In a robot's shoulder this shaft drives the wave generator of a strain wave reducer, with cables passing through its middle in an 8 mm tube. Datum is the reducer-side face of its ball bearing, 12 x 21 x 5 mm; plus points to the reducer. A slipping tolerance ring for a 12 mm shaft drives it from -16.5 to -6.5 mm. The generator has a 12 mm bore with one flat 5.5 mm from the axis, and lies from +38 to +43.5 mm. A bush, 9 mm outside, guides the cable tube at the minus end. Free length runs from -19 to +47 mm, within 17.5 mm diameter near the bearing. It carries 2.7 N m at 540 rpm; 300 a year.

Twisting hardly troubles this shaft: 2.7 N m in a 12 mm section with a 9 mm bore is about 12 MPa. The driving flat decides the material. It is 4.8 mm wide and bears on 4.8 mm of length, which puts about 290 MPa on its edge. Soft stainless would yield there, so I use 42CrMo4 alloy steel.

The 9 mm bore clears the cable tube by 0.5 mm all round and takes the bush. Between bearing and generator the shaft is 14 mm, which makes a shoulder for each. The bearing seat is 12.01 mm for a light press fit.

A circlip groove behind the generator holds it against its shoulder. The wall is 1.25 mm under the groove and 1 mm at the flat, so the bore can't grow.

It is turned from bar and reamed, and the flat is milled. At 64 mm long it leaves 1 mm free at each end.

The model, in CadQuery:

```python
"""Long wave shaft. z points to the reducer; the brief's datum, the bearing's reducer-side face, is at z = 12."""

import cadquery as cq

NOSE_END = 12
SHAFT_FLAT = 5.5
WAVE_SEAT = (42, 50)
CIRCLIP_Z = 47.5

deeper = 8

seat, end, clip = (z + deeper for z in (*WAVE_SEAT, CIRCLIP_Z))
edge = 0.3

# (diameter, z) corners
profile = [
    (9, -6), (12.01 - 2 * edge, -6), (12.01, -6 + edge), (12.01, NOSE_END), (14, NOSE_END), (14, seat), (12, seat),
    (12, clip), (11.5, clip), (11.5, clip + 1.1), (12, clip + 1.1),  # DIN 471 12 x 1
    (12, end - edge), (12 - 2 * edge, end), (9, end),
]
shaft = (
    cq.Workplane("XZ")
    .polyline([(d / 2, z) for d, z in profile])
    .close()
    .revolve(360, (0, 0, 0), (0, 1, 0))
)

# The driving flat of a 12 mm shaft
shaft_flat = (
    cq.Workplane("XY")
    .workplane(offset=seat + 0.5)
    .center(SHAFT_FLAT + 0.5, 0)
    .rect(1, 6)
    .extrude(end - seat - 0.5)
)

result = shaft.cut(shaft_flat)
```
